A small air cylinder shuts a glue outlet with a throwaway pin, and this rod joins the two. With the outlet shut, the cylinder's piston rod ends 63.5 mm above the valve seat, in a female M3 thread 7 mm deep. The pin is a plain dowel, 2.5 x 30 mm, standing on that seat; a fixed guide round it ends 20 mm above the seat. A chilled block passes 4.8 mm to the right of the common axis, while the left front is open for a hex key. The cylinder pushes down with 57 N and lifts with 42 N over 4 mm. The pin is replaced with every outlet, near glue and solvent. We need 300 a year.

Length follows from the stack: 63.5 mm less a 30 mm pin leaves 33.5, and 8.5 mm of overlap makes the body 42 mm long. Its lower end stops 1.5 mm above the guide.

The pin stands on the floor of its 2.55 mm hole, so the closing force goes straight through metal. A side screw has only to lift it. The M3 thread for that screw enters 4 mm above the lower end, from the left and 30° forward, where the key has room.

The body is 8 mm across. That keeps 0.8 mm from the chilled block and gives the clamp screw 2.7 mm of thread before it meets the pin; a 6 mm rod would give 1.7.

It is turned from drawn stainless 304, which stands solvent and wiping. The upper end is an M3 stud, 5 mm long, with an undercut so that the shoulder seats squarely.

The part in CadQuery (millimetres):

```python
"""Valve rod. z = 0 lies 0.5 above the valve seat, on the common axis of pin and cylinder."""

import cadquery as cq

PITCH = {3: 0.5, 4: 0.7, 5: 0.8, 6: 1, 8: 1.25}
CYLINDER_Z = (71, 91)
SEAT_Z = -0.5
PIN_D = 2.5
PIN_L = 30
PIN_FIT = 0.05
ROD_D, ROD_Z, ROD_STUD = 8, (21, CYLINDER_Z[0] - 8), 5
PIN_SEAT, ROD_SCREW_Z, ROD_SCREW_TURN, ROD_THREAD = SEAT_Z + PIN_L - ROD_Z[0], 25, 30, 4.5  # the pin's clamp screw looks to the left, and so many degrees forward


def turned(profile):
    """Revolves corners (radius, z) about z."""
    return cq.Workplane("XZ").polyline(profile).close().revolve(360, (0, 0), (0, 1))


def tapped(m, depth):
    """A blind thread, with the tap drill's hole under it."""
    core, floor = m - PITCH[m], depth + 2 * PITCH[m]
    return turned([(0, 0), (m / 2, 0), (m / 2, -depth), (core / 2, -depth), (core / 2, -floor), (0, -floor - 0.3 * core)])


r, (low, high) = ROD_D / 2, ROD_Z

# stud M3 into the cylinder's rod
rod = turned([
    (0, low), (r - 0.5, low), (r, low + 0.5), (r, high - 0.5), (r - 0.5, high),
    (1.1, high), (1.1, high + 1), (1.5, high + 1),
    (1.5, high + ROD_STUD - 0.4), (1.1, high + ROD_STUD), (0, high + ROD_STUD),
])

# the pin stands on the floor of this hole
pin_hole_d = PIN_D + PIN_FIT
pin_hole = turned([
    (0, low), (pin_hole_d / 2, low), (pin_hole_d / 2, low + PIN_SEAT), (0, low + PIN_SEAT + 0.3 * pin_hole_d),
])

screw_hole = (
    tapped(3, ROD_THREAD)
    .rotate((0, 0, 0), (0, 1, 0), -90)
    .translate((-r, 0, ROD_SCREW_Z))
    .rotate((0, 0, 0), (0, 0, 1), ROD_SCREW_TURN)
)

result = rod.cut(pin_hole).cut(screw_hole)
```
